- Links a robot's wrist pitch joint to the roll drive that turns its tool.
- Datum: where the pitch axis (y) crosses the tool axis (z).
- Roll drive: 57 mm across, rear face at z = 43, with a 26 mm opening and M2.5 threads on a 51 mm circle at 45° to x.
- Side cheek: its flat face lies at y = -21.9. M3 screws at x = ±11, z = 32 and 39; 2 mm dowels at x = ±6, z = 35.5. A cable enters at x = 0, z = 35.5.
- The pitch drive, 57 mm across about y, stays still while this part swings round it. Its bracket's face is at y = 25.5. A stop on the bracket meets this part's end face, at z = 21 on the -x side, when the tool has swung 82° toward -x, 7° past the joint's limit.
- A push button with an M12 × 0.75 thread faces -x at z = 33.5 and reaches 13 mm in.
- Load: 7.2 N m at peak about y.
- 1,500 a year, indoors.

Two drives of equal width meet here at right angles, so the part is a short 57 mm barrel with a saddle cut across it. It is turned from aluminium 6061; the flats and saddle are then milled.

The saddle's radius is 29.3 mm, which leaves 0.8 mm round the pitch drive. The side toward the bracket stops at y = 25.1, 0.4 mm clear.

Inside, a 33 mm hollow makes room for the cable and the button. It ends in a 2.5 mm wall that the roll drive is screwed to, centred by a 25.95 mm spigot. The screw heads go in from the saddle's side through 4.9 mm bores, before the cheek joins the two drives.

Flats at x = ±25.5 give the button a seat, with 9 mm of wall for its thread. Toward the cheek the wall is thick enough for M3 threads 7.5 mm deep.

The model, in CadQuery:

```python
"""Wrist barrel. Carries the roll drive and the push button, and clears the pitch drive."""

import cadquery as cq

TOOL_FACE = 91
SLIP = 0.05
EDGE = 0.3
PITCH = {2: 0.4, 2.5: 0.45, 3: 0.5, 4: 0.7, 5: 0.8, 12: 0.75}
CLEAR = {2: 2.2, 2.5: 2.7, 3: 3.4, 4: 4.5, 5: 5.5}
BARREL_R = 28.5
HOUSING_L = 40
COVER_L = 7
OUTPUT_Z = 1
OPENING_R = 13
TIE_R = 25.5
J5_Y, J6_Z, RUN = -21.5, TOOL_FACE - OUTPUT_Z, 0.4
BUSH_D = 5
TAB_SCREWS = [(x, y) for x in (32, 39) for y in (11, -11)]
TAB_DOWELS = [(35.5, 6), (35.5, -6)]
TAB_WAY = 35.5
NECK_START, NECK_FLAT, NECK_BORE_R, NECK_HOLLOW_R, DRUM_GAP, BUTTON_Z = 21, 25.5, 11, 16.5, 0.8, 33.5
NECK_END, NECK_GRIP = J6_Z - HOUSING_L - COVER_L, 2.5


def tapped(size, length):
    """A blind tapped hole along +Y, with its drill point."""
    r, end = (size - PITCH[size]) / 2, length + 2 * PITCH[size]
    profile = [(0, 0), (size / 2, 0), (size / 2, length), (r, length), (r, end), (0, end + 0.6 * r)]
    return cq.Workplane("XY").polyline(profile).close().revolve(360, (0, 0, 0), (0, 1, 0))


def reamed(d, length, lead=EDGE):
    """A blind reamed hole along +Y, with a lead-in and its drill point."""
    r, end = d / 2, length + 1.5
    profile = [(0, 0), (r + lead, 0), (r, lead), (r, end), (0, end + 0.6 * r)]
    return cq.Workplane("XY").polyline(profile).close().revolve(360, (0, 0, 0), (0, 1, 0))


UPRIGHT_Y = J5_Y + HOUSING_L + COVER_L
NECK_Y = J5_Y - RUN
NECK_PROFILE = [(NECK_BORE_R, NECK_END + 1.2), (NECK_BORE_R, NECK_END - NECK_GRIP), (NECK_HOLLOW_R, NECK_END - NECK_GRIP),
                (NECK_HOLLOW_R, NECK_START), (BARREL_R, NECK_START),
                (BARREL_R, NECK_END - EDGE), (BARREL_R - EDGE, NECK_END), (OPENING_R - SLIP / 2, NECK_END),
                (OPENING_R - SLIP / 2, NECK_END + 1.2 - EDGE), (OPENING_R - EDGE, NECK_END + 1.2)]

part = cq.Workplane("XZ").polyline(NECK_PROFILE).close().revolve(360, (0, 0, 0), (0, 1, 0))

# Room for the pitch drum, and the flats on the four sides
part = part.cut(cq.Workplane("XZ").circle(BARREL_R + DRUM_GAP).extrude(BARREL_R + 1, both=True))
part = part.intersect(
    cq.Workplane("XY", origin=(0, NECK_Y, 0))
    .box(2 * NECK_FLAT, UPRIGHT_Y - RUN - NECK_Y, 2 * NECK_END, centered=(True, False, False))
)

# Tie screws, with their heads sunk from below
ties = cq.Workplane("XY", origin=(0, 0, NECK_START)).polarArray(TIE_R, 45, 360, 4)
part = part.cut(ties.circle(4.9 / 2).extrude(NECK_END - NECK_START - NECK_GRIP))
part = part.cut(ties.circle(CLEAR[2.5] / 2).extrude(NECK_END - NECK_START + 1))

# Tab screws and dowels
for x, y in TAB_SCREWS:
    part = part.cut(tapped(3, 7.5).translate((-y, NECK_Y, x)))
for x, y in TAB_DOWELS:
    part = part.cut(reamed(2, 4).translate((-y, NECK_Y, x)))

# Bush and push button, both through to the hollow
part = part.cut(cq.Workplane("XZ", origin=(0, NECK_Y, TAB_WAY)).circle(BUSH_D / 2).extrude(NECK_Y))
part = part.cut(cq.Workplane("YZ", origin=(-NECK_FLAT, 0, BUTTON_Z)).circle(12 / 2).extrude(NECK_FLAT))

result = part
```
